When a pool robot turns, its pump blows up to 15 m³/h out through its side, and this part lines that outlet on the left. The shell there is 2.8 mm thick, leans inward as it rises, stands about 160 mm from the middle plane and has a four-cornered hole about 80 x 55 mm. Inside, a duct ends 138.5 mm from the middle plane; its mouth has corners at (x, z) = (-79, 223), (-75, 186), (-38, 198) and (-36, 223), with x rearward and z up from the pool floor. The hole's corners, rounded to 7.8 mm, are at (-85.7, 224), (-80, 178.6), (-6.4, 200.8) and (-12, 233.7). A 12 mm finger must not get through. It is fitted from outside once the shell is on, without tools, and sees sun and chlorine. 60,000 a year.

The hole is much larger than the duct's mouth, so the piece is a funnel with a rim. I mould it in ASA, since it lies in the sun. The rim is 2 mm thick, follows the shell's outer face and covers the edge of the hole by 1.2 mm, which hides the cut.

The funnel narrows to 1,250 mm² and ends in a spigot 139 mm from the middle plane, 0.5 mm short of the duct. The two needn't touch, and a small leak there costs only a little thrust.

A honeycomb across the throat stops fingers. Its cells are just under 12 mm across, with webs under 2 mm that take up about a quarter of the opening. The cells run straight sideways, so the mould can draw along them. Two wedge-shaped barbs snap behind the shell's wall, and the bezel goes in with one push.

CAD program (FreeCAD, mm):

```python
"""Left outlet bezel."""

import math
import FreeCAD as App
import Part
from FreeCAD import Vector

FIT_DRAFT = 0.55
SHELL_ROWS = {
    90: [(-200, 0), (-197, 53), (-191, 108), (-183, 153), (-160, 171), (-101, 176), (-30, 177), (40, 178), (113, 176), (182, 160), (210, 114), (218, 55), (219, 0)],
    135: [(-188, 0), (-185, 51), (-180, 104), (-172, 149), (-150, 167), (-96, 172), (-30, 174), (38, 174), (109, 171), (174, 155), (201, 110), (208, 53), (209, 0)],
    180: [(-175, 0), (-172, 48), (-166, 98), (-157, 139), (-135, 159), (-89, 166), (-30, 168), (36, 167), (104, 162), (163, 147), (189, 104), (196, 50), (197, 0)],
    225: [(-160, 0), (-158, 46), (-151, 92), (-140, 126), (-119, 146), (-81, 153), (-30, 155), (33, 152), (97, 147), (149, 133), (174, 96), (181, 47), (182, 0)],
    270: [(-145, 0), (-143, 44), (-136, 86), (-124, 113), (-105, 127), (-74, 133), (-30, 134), (29, 131), (89, 127), (135, 116), (158, 87), (165, 44), (167, 0)]}
OPENING = [(-152, 0), (-150, 46), (-143, 90), (-132, 121), (-116, 135), (-92, 140), (-53, 140), (28, 135), (96, 126), (127, 115), (148, 95), (158, 62), (162, 0)]
BEZEL = [(-87, 225), (-81, 177), (-5, 200), (-11, 235)]
THROAT = [(-79, 220), (-75, 186), (-35, 198), (-36, 225)]
BEZEL_BARBS, BARB_GAP = [(-50, 149.6, 228.6, 1), (-55, 163, 186.2, -1)], 3.9
GRILLE_IN, CELL, CELL_WEB = 12, 11.5, 1.5
SPIGOT_Y = 139                                      # the bezel's inner end, just clear of the duct


def lean(z0, z1, draft):
    return abs(z1 - z0) * math.tan(math.radians(draft))


def polar(r, angle):
    return r * math.cos(math.radians(angle)), r * math.sin(math.radians(angle))


def inset(points, by):
    """The polygon with every side moved inward."""
    area = sum(a[0] * b[1] - a[1] * b[0] for a, b in zip(points, points[1:] + points[:1]))
    moved = []
    for a, b, c in zip(points[-1:] + points, points, points[1:] + points[:1]):
        u, v = (Vector(*b) - Vector(*a)).normalize(), (Vector(*c) - Vector(*b)).normalize()
        step = Vector(-u.y - v.y, u.x + v.x, 0) * (math.copysign(1, area) * by / (1 + u.dot(v)))
        moved.append((b[0] + step.x, b[1] + step.y))
    return moved


def outline(points, z=0, r=0):
    """A closed polygon at height z with its corners rounded, all alike."""
    if not r:
        return Part.makePolygon([Vector(*p, z) for p in points + points[:1]])
    corners = []
    for a, b, c in zip(points[-1:] + points, points, points[1:] + points[:1]):
        a, b, c = Vector(*a, z), Vector(*b, z), Vector(*c, z)
        u, v = (a - b).normalize(), (c - b).normalize()
        half = math.acos(u.dot(v)) / 2
        corners.append((b + u * (r / math.tan(half)), b + (u + v).normalize() * (r / math.sin(half) - r), b + v * (r / math.tan(half))))
    edges = []
    for p, q in zip(corners, corners[1:] + corners[:1]):
        edges += [Part.Arc(*p).toShape(), Part.LineSegment(p[2], q[0]).toShape()]
    return Part.Wire(edges)


def ruled(*wires):
    return Part.makeLoft(list(wires), True, True)


def prism(points, z0, z1, r=0, draft=0):
    if not draft:
        return Part.Face(outline(points, z0, r)).extrude(Vector(0, 0, z1 - z0))
    by = lean(z0, z1, draft)
    return ruled(outline(points, z0, r), outline(inset(points, by), z1, r and max(r - by, 0.3)))


def across(points, y0, y1, r=0, draft=0):
    """A profile in (x, z), drawn out along y."""
    return prism(points, -y0, -y1, r, draft).rotated(Vector(0, 0, 0), Vector(1, 0, 0), 90)


def hexagon(af, x=0, y=0, turn=0):
    return [(x + p[0], y + p[1]) for p in (polar(af / math.sqrt(3), turn + 60 * k) for k in range(6))]


def honeycomb(x, y, columns, rows, cell, turn=0):
    """Outlines of the cells round (x, y)."""
    pitch, cells = cell + CELL_WEB, []
    rotation = App.Rotation(Vector(0, 0, 1), turn)
    for i in range(-columns, columns + 1):
        for j in range(-rows, rows + 1):
            centre = rotation.multVec(Vector(i * pitch * math.sqrt(3) / 2, (j + i % 2 / 2) * pitch, 0))
            cells.append(hexagon(cell, x + centre.x, y + centre.y, turn))
    return cells


def smooth(half, z, by=0):
    """A closed curve through a half outline and its mirror image, moved inward: nose, two sides and tail."""
    points = half + [(x, -y) for x, y in half[-2:0:-1]]
    points = [Vector(*p, z) for p in (inset(points, by) if by else points)]
    lengths = [math.dist(a, b) for a, b in zip(OPENING, OPENING[1:])]
    lengths += lengths[::-1]
    # the curve starts at the fourth point, where the first side begins
    points, lengths = points[3:] + points[:3], lengths[3:] + lengths[:3]
    steps = [float(sum(lengths[:k])) for k in range(len(lengths) + 1)]
    whole = Part.BSplineCurve()
    whole.interpolate(Points=points, PeriodicFlag=True, Parameters=steps)
    whole.setNotPeriodic()
    edges = []
    for a, b in ((0, 6), (6, 12), (12, 18), (18, 24)):
        span = whole.copy()
        span.segment(steps[a], steps[b])
        edges.append(span.toShape())
    return Part.Wire(edges)


def hull(by=0):
    return Part.makeLoft([smooth(half, z, by * 1.04) for z, half in SHELL_ROWS.items()], True, False, False, 8)


def bezel_plane(depth, slope=0.29):
    """Shears a flat figure in (x, z) on to a plane that lies this far under the bezel's mouth."""
    return App.Matrix(1, 0, 0, 0,
                      0, slope, 1, depth - 225,
                      0, 1, 0, 0,
                      0, 0, 0, 1)


def bezel_funnel(by=0):
    """From outside the shell through the mouth and the grille to the end of the spigot."""
    knee = THROAT[:2] + [(x + 1.6 * by, z + rise * by) for (x, z), rise in zip(THROAT[2:], (0.55, 0.1))]
    rows = ((BEZEL, 1.9, 7, (-3,)), (BEZEL, 2, 7, (1,)), (knee, 0, 4, (GRILLE_IN,)), (THROAT, 0.15 + 0.1 * by, 4, (GRILLE_IN + 5.5,)),
            (THROAT, 0.35 * by - 0.1, 4, (225 - SPIGOT_Y + (not by), 0)))
    return ruled(*(outline(inset(points, more - by), 0, r + by).transformGeometry(bezel_plane(*plane)) for points, more, r, plane in rows))


def bezel_barbs():
    # wedges along the hole's edge that snap behind the shell's wall
    def wedge(x, y, z, s, dx):
        points = [Vector(x + dx * (1 - 0.01 * deep), deep - y, z + rise * s) for deep, rise in ((0, -4.5), (0, 0.85), (1.8, 0.85), (5.5, -4.5))]
        return Part.makePolygon(points + points[:1])

    return [ruled(*(wedge(x, y, z + dx * slope, s, dx) for dx in (-4, 4))) for (x, y, z, s), slope in zip(BEZEL_BARBS, (0.13, 0.3))]


def make_bezel():
    bezel = across(BEZEL, -185, -140, 9).common(hull(-2)).cut(hull(-0.03))
    x, y, z, _ = BEZEL_BARBS[0]
    bezel = bezel.cut(Part.makeBox(8, BARB_GAP, 13, Vector(x - 4, -y - BARB_GAP, z - 3)))
    bezel = bezel.fuse([bezel_funnel(2).common(hull(-1)), *bezel_barbs()]).removeSplitter()
    bezel = bezel.cut(bezel_funnel())
    grille = ruled(*(outline(inset(THROAT, -0.9), 0, 5).transformGeometry(bezel_plane(GRILLE_IN + d)) for d in (0.5, 6)))
    grille = grille.cut([across(cell, -166, -138, 0, FIT_DRAFT) for cell in honeycomb(-63, 207, 2, 2, CELL + 0.5, 8)])
    return bezel.fuse(grille).removeSplitter()


result = make_bezel()
Part.show(result)
```
